Each of the two carbon brushes in a small 24 V motor needs a part that carries it, feeds it inward as it wears and brings it current.

Measure radially from the motor's axis, and axially from the inner face of the brush holder. The part is carried by a brass terminal, 4 mm wide and reaching to 7 mm, whose flat faces the axis at 9.6 mm. The brush stands a quarter turn from that terminal, centred at 4 mm. It is 3 mm wide and 5 mm long axially, and its back is 10 mm from the axis. On the back is a tenon 1.8 mm wide, 2.8 mm long axially and 1.5 mm high.

Press the new brush with about 0.85 N, and still with 0.3 N after 2.5 mm of wear. It carries 0.9 A, at most 1.6 A. The cover round it has a 29 mm bore. We need 2,000 a year.

One strip of phosphor bronze can be spring, conductor and brush carrier together. It is laser cut, 6 mm wide and 0.15 mm thick, then formed.

The foot is soldered flat to the terminal. From there the fitted strip leans in 10 degrees and turns over the brush's back with a 1 mm bend. Formed to just that shape, it would touch the brush with no force. So it is formed further inward, by 11 degrees at the knee above the foot and 14 at the bend, and the model shows it free. Free, it would hold the brush 3.9 mm further in, and 3.9 x 0.22 = 0.86 N.

The force may fall by (0.85 - 0.3) / 2.5 = 0.22 N/mm. A 0.2 mm strip would be 2.4 times as stiff and lose all its force after 1.6 mm of wear. Stress at the foot is 0.85 x 9.5 / 0.0225 mm³ = 360 MPa, so the bronze must be spring-hard.

The tenon passes through a 2.1 x 4 mm window. Two jaws, 1.5 mm wide, are bent up from the window's ends and stand 2.74 mm apart. They pinch the 2.8 mm tenon while conductive epoxy sets.

The part in build123d (millimetres):

```python
"""Brush arm. A leaf spring: the foot lies on the terminal, the jaws hold the brush's tenon and feed it.

Drawn free, as formed, with the jaws where a new brush holds them; fitting springs the foot out to the terminal.
The z axis is the motor's; z = 0 is the brush's middle, 4 mm from the holder's inner face.
"""

from math import radians, tan
from build123d import *

TAB_T = 0.8
TERMINAL_W, TERMINAL_X = 4, 10
ARM_W, ARM_T, ARM_BEND, ARM_TIP = 6, 0.15, 1, 2.5
KNEE_Y, ARM_LEAN = 3, 10                        # as fitted
KNEE_PRELOAD, ARM_PRELOAD = 11, 14              # degrees further in when free: 0.85 N on a new brush
BRUSH_H = 5
TENON_L = 2.8
TENON_H = 1.5
WINDOW_W, WINDOW_L = 2.1, 4
JAW_W, JAW_BEND, JAW_GRIP = 1.5, 0.3, 0.03      # two jaws, bent up from the window, pinch the tenon
COMM_D = 10
BRUSH_TOP = COMM_D / 2 + BRUSH_H
ARM_TOP = BRUSH_TOP + ARM_T
ARM_X = -TERMINAL_X + TAB_T / 2                 # the terminal's inner face
CORNER_X = ARM_X + (ARM_TOP - KNEE_Y) * tan(radians(ARM_LEAN))
JAW_Z = TENON_L / 2 - JAW_GRIP

# The free strip: the jaws stay in place, so the preload turns leg and foot
CORNER = Vector(CORNER_X, ARM_TOP)
KNEE = CORNER + (Vector(ARM_X, KNEE_Y) - CORNER).rotate(Axis.Z, ARM_PRELOAD)
FOOT = KNEE + Vector(0, -TERMINAL_W / 2 - KNEE_Y).rotate(Axis.Z, ARM_PRELOAD + KNEE_PRELOAD)

with BuildPart() as p:
    with BuildSketch():
        with BuildLine():
            FilletPolyline(FOOT, KNEE, CORNER, (ARM_TIP, ARM_TOP),
                           radius=ARM_BEND + ARM_T)
            offset(amount=ARM_T, side=Side.RIGHT)
        make_face()
    extrude(amount=ARM_W / 2)
    with Locations((0, ARM_TOP, 0)):
        Box(WINDOW_W, TENON_H, WINDOW_L, mode=Mode.SUBTRACT)
    with BuildSketch(Plane.YZ):
        with BuildLine():
            FilletPolyline((BRUSH_TOP + TENON_H, JAW_Z), (BRUSH_TOP, JAW_Z), (BRUSH_TOP, ARM_W / 2), radius=JAW_BEND + ARM_T)
            offset(amount=ARM_T, side=Side.RIGHT)
        make_face()
    extrude(amount=JAW_W / 2, both=True)
    mirror(about=Plane.XY)

result = p.part
```
